We need 120 pinions a year to drive a 180 kg robot carriage along a rack of module 2 with a 20° pressure angle. The gearbox has a plain shaft, 20 in diameter and 28.5 long from a 26 mm shoulder to its end, which has an M6 thread; the rack's pitch line lies 20 from the shaft's axis, and its teeth stretch from 7 to 31 mm beyond the shoulder. The rack force is 1,050 N in steady running and 3,000 N at peak, in both directions, at up to 240 rpm in a workshop with dust and spatter, and any play on the shaft would show in the weld.

A pitch radius of 20 at module 2 means 20 teeth. They are 20 wide and stay 2 mm inside the rack's width on both sides. At 3,000 N the tooth root sees about 3,000 / (20 × 2 × 0.32) = 234 MPa, which 42CrMo4 at 45 HRC carries easily.

The shaft has no keyway, and a key would bring play, so the pinion is shrunk on. The bore is ground to 19.96, 0.04 tight over about 28 mm. That gives about 137 MPa of pressure and, at a friction of 0.12, some 290 N m; half the interference would still hold 145, against a peak of 60. At 300 °C the bore opens by about 0.07, enough to slip on.

The hub behind the teeth is 34 in diameter, under the root circle of 35, so the hob runs out freely. The bore is 0.5 longer than the shaft, so an end washer clamps the pinion against the shoulder.

The part in FreeCAD (millimetres):

```python
"""Track pinion. z = 0 is its end under the washer; the shaft's shoulder meets it at z = 29."""

import math
import FreeCAD as App
import Part
from FreeCAD import Vector

LEAD_IN = 0.5


def polar(r, angle):
    return Vector(r * math.cos(math.radians(angle)), r * math.sin(math.radians(angle)), 0)


def half_tooth(module, teeth, r, backlash):
    """Half the angle of a 20 degree involute tooth at radius r, in degrees."""
    base = module * teeth / 2 * math.cos(math.radians(20))
    involute = lambda a: math.tan(a) - a
    return math.degrees((math.pi * module / 2 - backlash) / (module * teeth) + involute(math.radians(20)) - involute(math.acos(min(base / r, 1))))


def spur(module, teeth, backlash=0.08):
    """The outline of a spur gear with a tooth on +x."""
    root, tip = module * (teeth / 2 - 1.25), module * (teeth / 2 + 1)
    start = max(root, module * teeth / 2 * math.cos(math.radians(20)))
    middle = (start + tip) / 2
    edges = []
    for k in range(teeth):
        at = lambda r, hand, n=k: polar(r, 360 * n / teeth + hand * half_tooth(module, teeth, r, backlash))
        if start > root:
            edges.append(Part.makeLine(at(root, -1), at(start, -1)))
        edges.append(Part.Arc(at(start, -1), at(middle, -1), at(tip, -1)).toShape())
        edges.append(Part.makeLine(at(tip, -1), at(tip, 1)))
        edges.append(Part.Arc(at(tip, 1), at(middle, 1), at(start, 1)).toShape())
        if start > root:
            edges.append(Part.makeLine(at(start, 1), at(root, 1)))
        edges.append(Part.makeLine(at(root, 1), at(root, -1, k + 1)))
    return Part.Face(Part.Wire(edges))


RACK_MODULE = 2
PINION_TEETH = 20
PINION_W, PINION_L, PINION_HUB = 20, 29, 34
PINION_SHAFT, PINION_SHRINK = 20, 0.04  # shrunk on at 300 C and cooled at once, without a key: it grips 290 Nm, and 150 at the loosest fit, against a peak of 60

gear = spur(RACK_MODULE, PINION_TEETH).extrude(Vector(0, 0, PINION_W))
hub = Part.makeCylinder(PINION_HUB / 2, PINION_L)
part = gear.fuse(hub).removeSplitter()

# The shaft's seat, with a lead-in at its mouth
r = (PINION_SHAFT - PINION_SHRINK) / 2
profile = Part.makePolygon([
    Vector(0, 0, 0),
    Vector(r, 0, 0),
    Vector(r, 0, PINION_L - LEAD_IN),
    Vector(r + LEAD_IN, 0, PINION_L),
    Vector(0, 0, PINION_L),
    Vector(0, 0, 0),
])
bore = Part.Face(profile).revolve(Vector(0, 0, 0), Vector(0, 0, 1), 360)

result = part.cut(bore)
Part.show(result)
```
